This shaft takes the turning of a log line into a gear train. It runs at up to 270 rpm, anticlockwise seen from aft, and carries torque only.

Datum: the forward face of its bush, forward positive. The bush is 25 mm long with a 6.00 mm bore. The shaft goes in from the front; a driving arm, 4.5 mm in the bore and 3.42 mm thick, is then pressed on behind the bush and keeps the shaft there. Total end float: 0.3 mm. The spindle's head stands at -33 mm.

The shaft drives a 30-tooth bronze wheel of module 0.5, 30:1. The wheel's axis is upright, 10.6 mm to the right and 13.3 mm ahead, and it must turn clockwise seen from above. It must never drive the shaft. Oil drips from a 2.5 mm hole above the axis at 5.5 mm.

Some salt water gets in. 600 a year.

Three things settle the worm: 30:1 on 30 teeth means a single start, the sense of turning means a right-hand thread, and no back-driving means a small lead angle. On a 6 mm pitch diameter that angle is atan(0.5 / 6) = 4.8°.

The shaft is turned from 316 stainless steel, for salt water and a bronze partner, and the worm is chased on the lathe. Behind the worm a 4.5 mm neck, thinner than the 4.75 mm thread root, lets the tool run out.

The journal is 5.95 mm. An 8 mm collar ahead of the bush takes the worm's thrust, which points aft. Everything behind it is 6 mm or less and passes through the bush. The last step, 4.54 mm, is the press seat for the arm.

The worm is 13 mm long, more than the mesh needs. It starts under the drip hole, and its thread carries the oil forward to the wheel.

The part in build123d (millimetres):

```python
"""Worm shaft. Right-handed, single start; the thread's crest lies on +X at the wheel.

Z runs forward, and its zero lies 8 mm behind the forward face of the bush.
"""

from math import pi, radians, sqrt, tan
from typing import NamedTuple
from build123d import *

RUN, TIGHT, END_PLAY = 0.05, 0.04, 0.3  # on the shaft's diameter; along it
EDGE = 0.2
DRIP_Y = 13.5
DRIP_D = 2.5


class Gear(NamedTuple):
    module: float
    teeth: int
    shift: float
    tip: float


PRESSURE, BACKLASH = 20, 0.08
WORM_WHEEL = Gear(0.5, 30, 0, 16)
WORM_PITCH_D = 6
WORM_AHEAD = 4
WORM_NECK = 4.5
WORM_SLACK = 0.1
WORM_LEAD = pi * WORM_WHEEL.module
WORM_D = WORM_PITCH_D + 2 * WORM_WHEEL.module
JOURNAL_D, COLLAR_D, COLLAR_L = 6, 8, 1.5
WORM_BUSH_Y = (-17, 8)
DOG_T = 3.42
SECOND_Y = 40
FINE_CENTRES = 21.5
WORM_X = (WORM_PITCH_D + WORM_WHEEL.module * WORM_WHEEL.teeth) / 2 + WORM_SLACK
WORM_Y = SECOND_Y - sqrt(FINE_CENTRES**2 - WORM_X**2)
SMALL_SEAT_D = 4.5


def stepped(start, *steps, edge=EDGE):
    """Outline (radius, z) of turned steps, each (diameter, where it ends), with the outer corners broken."""
    points, sizes = [], [0, *(d for d, _ in steps), 0]
    for (d, end), before, after in zip(steps, sizes, sizes[2:]):
        if d > before + 2 * edge:
            points += [(d / 2 - edge, start), (d / 2, start + edge)]
        else:  # a slight rise is a lead-in for a press fit
            points += [(d / 2, start + 0.6 * (d > before))]
        points += [(d / 2, end - edge), (d / 2 - edge, end)] if d > after + 2 * edge else [(d / 2, end)]
        start = end
    return points


def turned(outline, bore=0):
    """Revolves an outline; a third number in a point is the radius of the round that leads to it."""
    points = [(bore / 2, outline[0][1]), *outline, (bore / 2, outline[-1][1])]
    with BuildPart() as part:
        with BuildSketch(Plane.XZ):
            with BuildLine():
                for a, b in zip(points, points[1:] + points[:1]):
                    if len(b) > 2:
                        RadiusArc(a[:2], b[:2], -b[2])
                    else:
                        Line(a[:2], b)
            make_face()
        revolve(axis=Axis.Z)
    return part.part


DOG_Y, COLLAR_Y = WORM_BUSH_Y[0] - END_PLAY / 2, WORM_BUSH_Y[1] + END_PLAY / 2
WORM_ENDS = DRIP_Y - DRIP_D / 2, WORM_Y + WORM_AHEAD  # it begins under the drip hole, and screws the oil on to its wheel
WORM_SHAFT = stepped(DOG_Y - DOG_T - 0.6, (SMALL_SEAT_D + TIGHT, DOG_Y), (JOURNAL_D - RUN, COLLAR_Y), (COLLAR_D, COLLAR_Y + COLLAR_L), (WORM_NECK, WORM_ENDS[0]), (WORM_D, WORM_ENDS[1]))
WORM_DEPTH = 2.25 * WORM_WHEEL.module
WORM_GROOVE = WORM_LEAD / 2 + BACKLASH - 2.5 * WORM_WHEEL.module * tan(radians(PRESSURE))  # width at its root

start, root, reach = WORM_Y - 6.5 * WORM_LEAD, WORM_D / 2 - WORM_DEPTH, WORM_DEPTH + 0.1
mouth = WORM_GROOVE + 2 * reach * tan(radians(PRESSURE))
with BuildPart() as turn:
    with BuildSketch(Plane.XZ):
        Polygon((root, -WORM_GROOVE / 2), (root + reach, -mouth / 2), (root + reach, mouth / 2), (root, WORM_GROOVE / 2), align=None)
    sweep(path=Helix(WORM_LEAD, WORM_LEAD, root, mode=Mode.PRIVATE), is_frenet=True)
with BuildPart() as part:
    add(turned(WORM_SHAFT))
    for k in range(10):
        with Locations((0, 0, start + k * WORM_LEAD)):
            add(turn.part, mode=Mode.SUBTRACT)

result = part.part
```
